Under each motor of a spraying drone, a shell must cover wiring and hose. The origin is where the rotor's axis meets the arm's; x points outward.

- Upper shell: joins at z = 27, radius 82 mm round the rotor, flanks closing 17.8° a side back to x = −80. It has a screw tab inside each flank for 2.9 mm screws.
- Speed controller: 104 mm wide, x = −127 to −80, underside at z = 27.5; it roofs the rear.
- Arm tube: 50 mm, entering from the rear. The motor mount's clamp grips it from x = −112 to −46, inside the shell: it is 58 mm wide, with 18 mm wide ears down to z = −39.
- Four M4 spacers end at z = −52, at x = ±8.5, y = ±19. A sprayer with a 56 mm flange bolts up to them through the shell. The flange has two 4 mm drain holes, at x = 0, y = ±23. Its 8 mm hose and 3 mm lead rise through a 14 mm bore.
- A marker light for a 19 mm hole looks outward at z = −13.
- Water gets in from above and must not run down the bore.
- 1,000 a year.

Water will come in through the vented motor, so the shell is a bowl that drains rather than a sealed case. I mould it in glass-filled nylon, open side up, with 2.2 mm walls that lean outward and leave the tool freely.

Its rim follows the upper shell: round under the rotor, straight along the flanks, with a squarer tail under the speed controller. The rear wall is cut open from the top for the arm tube, so the bowl goes on from below with the arm in place.

The floor drops to a flat boss at z = −54.2. There the spacers above and the sprayer's flange below clamp the 2.2 mm wall between metal, and the shell carries no weight in bending.

Two 4 mm drains stand beside the hose's hole, over those in the flange. A collar 8 mm high round that hole keeps standing water out of the bore. Its mouth lies 4.2 mm below the main floor, so alone it would let in drops that run down the hose and lead, or splash off that floor. I therefore close its 16 mm bore with a slit plug of EPDM rubber, 17 mm across and 10 mm long, that grips the 8 mm hose and the 3 mm lead; these leave 5 mm of the bore's width for rubber beside and between them. The plug is a piece of its own. Once the bowl is on, it is slipped round the hose and lead from below and pushed up until it is flush with the boss. The sprayer's flange then holds it in, as its 14 mm bore leaves a ledge 1 mm wide under the plug. The light's hole and the two screw holes are drilled afterwards, as they lie across the mould's draw.

The model, in FreeCAD:

```python
"""Pod bowl."""

import math

import FreeCAD as App
import Part
from FreeCAD import Vector

UP = Vector(0, 0, 1)
BOTH = (1, -1)
CLEARANCE = {3: 3.4, 4: 4.5, 5: 5.5, 6: 6.6, 8: 8.4}


def sin(degrees):
    return math.sin(math.radians(degrees))


def cos(degrees):
    return math.cos(math.radians(degrees))


def tan(degrees):
    return math.tan(math.radians(degrees))


def polar(radius, angle):
    return radius * cos(angle), radius * sin(angle)


def wall(a, b, z, lean):
    """The face that stands on the line a to b at height z, looks to its right, and leans back by lean."""
    run = Vector(b[0] - a[0], b[1] - a[1], 0).normalize()
    return Vector(*a, z), Vector(run.y * cos(lean), -run.x * cos(lean), sin(lean))


def end_wall(x, z, lean):
    return wall((x, 0), (x, 1), z, lean)


def side_wall(y, z, lean):
    return wall((1, y), (0, y), z, lean)


TUBE_D = 50
BLEND = 1.5
CLAMP_X = (-112, -46)
DECK_Z = (28, 38)
POSTS, POST_LENGTH = [(sx * 8.5, sy * 19) for sx in BOTH for sy in BOTH], 80
POD_WALL = 2.2
POD_SEAM = 27
POD_BOTTOM = -42
POD_SECTIONS = [(POD_SEAM, 82), (8, 81.3), (POD_BOTTOM, 68)]  # height and radius about the rotor
POD_BLEND = 24
POD_TAPER, POD_BACK = (72, 22), -80  # over this length the plan narrows by so much; its back face
POD_TAIL, POD_TAIL_HALF, POD_TAIL_CORNER, POD_TAIL_CUT = -127, 52, 7, 13  # the end of the bowl, under the speed controller, and its cut corners
POD_EDGE = POD_WALL + BLEND
BOSS = (58, 31, DECK_Z[0] - POST_LENGTH - POD_WALL)  # length, width and underside of the boss that is clamped between the spacers and the sprayer's flange
POD_SLOPE = math.degrees(math.asin(POD_TAPER[1] / POD_TAPER[0]))
POD_SCREW_AT, POD_SCREW_Z = 14, 19  # along the flat of the side
POD_LEAN = (POD_SECTIONS[0][1] - POD_SECTIONS[1][1]) / (POD_SEAM - POD_SECTIONS[1][0])
POD_SIDES = [(Vector(*polar(POD_SECTIONS[0][1] - POD_LEAN * (POD_SEAM - POD_SCREW_Z), s * (90 + POD_SLOPE)), POD_SCREW_Z)
              + Vector(*polar(POD_SCREW_AT, s * (180 + POD_SLOPE)), 0),
              Vector(*polar(1, s * (90 + POD_SLOPE)), -POD_LEAN).normalize()) for s in BOTH]
POD_CHINE = ((40, 53), (-80, 32), 42)  # the flat under each flank: its line on the floor, and its lean
LIGHT_Z = -13
LIGHT_D = 19
LIGHT_LEAN = (POD_SECTIONS[1][1] - POD_SECTIONS[2][1]) / (POD_SECTIONS[1][0] - POD_BOTTOM)
LIGHT_PLANE = (Vector(POD_SECTIONS[2][1] + LIGHT_LEAN * (LIGHT_Z - POD_BOTTOM), 0, LIGHT_Z), Vector(1, 0, -LIGHT_LEAN).normalize())
BOWL_HOLES = [(d, at + normal * 0.5, -normal, 4.5) for d, (at, normal) in [*((3.2, p) for p in POD_SIDES), (LIGHT_D, LIGHT_PLANE)]]
DRAIN_D, DRAINS, STANDPIPE = 4, [(0, s * 23) for s in BOTH], (20.6, 8)  # water leaves the bowl beside the sprayer's bore; a collar, closed by a slit rubber plug round hose and lead, keeps it out of that bore
STEM_BORE = 14


def turned(profile):
    """Revolves a profile of (diameter, position along the axis)."""
    points = [Vector(d / 2, 0, z) for d, z in profile]
    return Part.Face(Part.makePolygon([*points, points[0]])).revolve(Vector(), UP, 360)


def rod(d, at, along, length):
    return Part.makeCylinder(d / 2, length, at, along)


def rounded(corners):
    """A polygon with rounded corners, each given as its point and radius."""
    ends, arcs = [], []
    for i, (p, size) in enumerate(corners):
        if not size:
            ends.append((p, p))
            arcs.append(None)
            continue
        back = (corners[i - 1][0] - p).normalize()
        on = (corners[(i + 1) % len(corners)][0] - p).normalize()
        half = back.getAngle(on) / 2
        start, end = p + back * (size / math.tan(half)), p + on * (size / math.tan(half))
        middle = p + (back + on).normalize() * (size / math.sin(half) - size)
        ends.append((start, end))
        arcs.append(Part.Arc(start, middle, end).toShape())
    edges = []
    for i, arc in enumerate(arcs):
        edges.append(Part.LineSegment(ends[i - 1][1], ends[i][0]).toShape())
        if arc:
            edges.append(arc)
    return Part.Wire(edges)


def mirrored(planes, y):
    return [(Vector(at.x, at.y * y, at.z), Vector(normal.x, normal.y * y, normal.z)) for at, normal in planes]


def trimmed(shape, plane, inset=0):
    """What lies behind a plane that is moved back by inset."""
    at, normal = plane
    place = App.Placement(at - normal * inset, App.Rotation(UP, normal))
    front = Part.makeBox(1000, 1000, 1000, Vector(-500, -500, 0)).transformed(place.toMatrix())
    return shape.cut(front).Solids[0]


def faceted(planes, edge, inset=0):
    """The body inside flat faces and their mirror images, all edges rounded; with inset, the room inside its wall."""
    body = Part.makeBox(400, 400, 400, Vector(-200, -200, -200))
    for y in BOTH:
        for at, normal in mirrored(planes, y):
            if max((v.Point - at).dot(normal) + edge for v in body.Vertexes) > 0.001:
                body = trimmed(body, (at, normal), edge)
    return body.makeOffsetShape(edge - inset, 0.0001, join=0)


def drafted_pad(length, width, corner, low, high, draft):
    """A round-cornered pad that has its sizes at low, and narrows toward high."""
    wires = []
    for z, less in ((low, 0), (high, abs(high - low) * tan(draft))):
        x, y = length / 2 - less, width / 2 - less
        wires.append(rounded([(Vector(sx * x, sy * y, z), corner - less) for sx, sy in ((1, 1), (-1, 1), (-1, -1), (1, -1))]))
    return Part.makeLoft(wires, True, True)


def sharp_edges(part):
    """The edges at which two faces meet at an angle."""
    sharp = []
    for edge in part.Edges:
        middle = edge.valueAt((edge.FirstParameter + edge.LastParameter) / 2)
        pair = [f.normalAt(*f.Surface.parameter(middle)) for f in part.Faces if any(edge.isSame(e) for e in f.Edges)]
        if pair[0].cross(pair[-1]).Length > sin(5):
            sharp.append(edge)
    return sharp


def edges_at(part, z):
    return [e for e in part.Edges if all(abs(v.Z - z) < 0.01 for v in e.Vertexes)]


def pod_hull(sections, blends):
    """Sweeps a side profile of (height, radius) round the rotor and along both flanks."""
    profile = Part.Face(rounded([(Vector(0, 0, sections[0][0]), 0),
                                 *((Vector(r, 0, z), blend) for (z, r), blend in zip(sections, blends)),
                                 (Vector(0, 0, sections[-1][0]), 0)]))
    turn = 90 + POD_SLOPE
    flank = profile.rotated(Vector(), UP, turn).extrude(Vector(*polar(2 * POD_TAPER[0], 180 + POD_SLOPE), 0))
    flank = trimmed(flank, (Vector(), Vector(0, -1, 0)))
    front = profile.rotated(Vector(), UP, -turn).revolve(Vector(), UP, 2 * turn)
    return front.multiFuse([flank, flank.mirror(Vector(), Vector(0, 1, 0))]).removeSplitter()


def bowl_body(inset=0):
    (seam, wide), (waist, middle), (bottom, narrow) = POD_SECTIONS
    tail = [wall((POD_TAIL, 1), (POD_TAIL, 0), POD_SEAM, -4), wall((POD_TAIL + 1, 1), (POD_TAIL + 1, 0), -4, -12), end_wall(-20, 0, 0),
            wall((POD_TAIL + POD_TAIL_CUT, POD_TAIL_HALF), (POD_TAIL, POD_TAIL_HALF - POD_TAIL_CUT), POD_SEAM, -4),
            side_wall(POD_TAIL_HALF, POD_SEAM, -2), side_wall(POD_TAIL_HALF - 1, 6, -20),
            (Vector(0, 0, POD_BOTTOM), -UP), (Vector(0, 0, 2 * POD_SEAM), UP)]
    flats = [wall((POD_BACK, 1), (POD_BACK, 0), POD_SEAM, -6), *(mirrored([wall(*POD_CHINE[:2], POD_BOTTOM, -POD_CHINE[2])], s)[0] for s in BOTH)]
    body = pod_hull([(seam, wide - inset), (waist, middle - inset), (bottom + inset, narrow - 0.77 * inset)], (0, 60 - inset, POD_BLEND - inset))
    for flat in flats:
        body = trimmed(body, flat, inset)
    edges = [e for e in sharp_edges(body) if e.valueAt((e.FirstParameter + e.LastParameter) / 2).z < POD_SEAM - 1]
    body = body.makeFillet(POD_EDGE - inset, edges)
    body = body.fuse(faceted(tail, POD_TAIL_CORNER, inset)).removeSplitter()
    pad = drafted_pad(BOSS[1] + 1 - 2 * inset, BOSS[0] + 1 - 2 * inset, 12 - inset, POD_BOTTOM + 5, BOSS[2] + inset, 2)
    pad = pad.makeFillet(POD_EDGE - inset, edges_at(pad, BOSS[2] + inset))
    body = body.fuse(pad).removeSplitter()
    return trimmed(body, (Vector(0, 0, POD_SEAM), UP))


def bowl_openings():
    x, r = CLAMP_X[0] + 8, TUBE_D / 2 + 1
    saddle = Part.Arc(Vector(x, r, 0), Vector(x, 0, -r), Vector(x, -r, 0)).toShape()
    sides = Part.makePolygon([Vector(x, -r, 0), Vector(x, -r - 1, POD_SEAM), Vector(x, r + 1, POD_SEAM), Vector(x, r, 0)])
    openings = [Part.Face(Part.Wire([saddle, *sides.Edges])).extrude(Vector(-30, 0, 0))]
    openings.append(rod(STEM_BORE + 2, Vector(0, 0, BOSS[2]), UP, POD_WALL))
    for p in POSTS:
        openings.append(rod(CLEARANCE[4], Vector(*p, BOSS[2]), UP, POD_WALL))
    for p in DRAINS:
        openings.append(rod(DRAIN_D, Vector(*p, BOSS[2]), UP, POD_WALL))
    return openings


def standpipe():
    (outside, height), floor = STANDPIPE, BOSS[2] + POD_WALL
    return turned([(STEM_BORE + 2, floor), (outside, floor), (outside - 0.3, floor + height), (STEM_BORE + 2.3, floor + height)])


def make_pod_bowl():
    bowl = bowl_body().cut(bowl_body(POD_WALL))
    bowl = bowl.fuse(standpipe())
    for tool in [*bowl_openings(), *(rod(*hole) for hole in BOWL_HOLES)]:
        bowl = bowl.cut(tool)
    return bowl


result = make_pod_bowl()
Part.show(result)
```
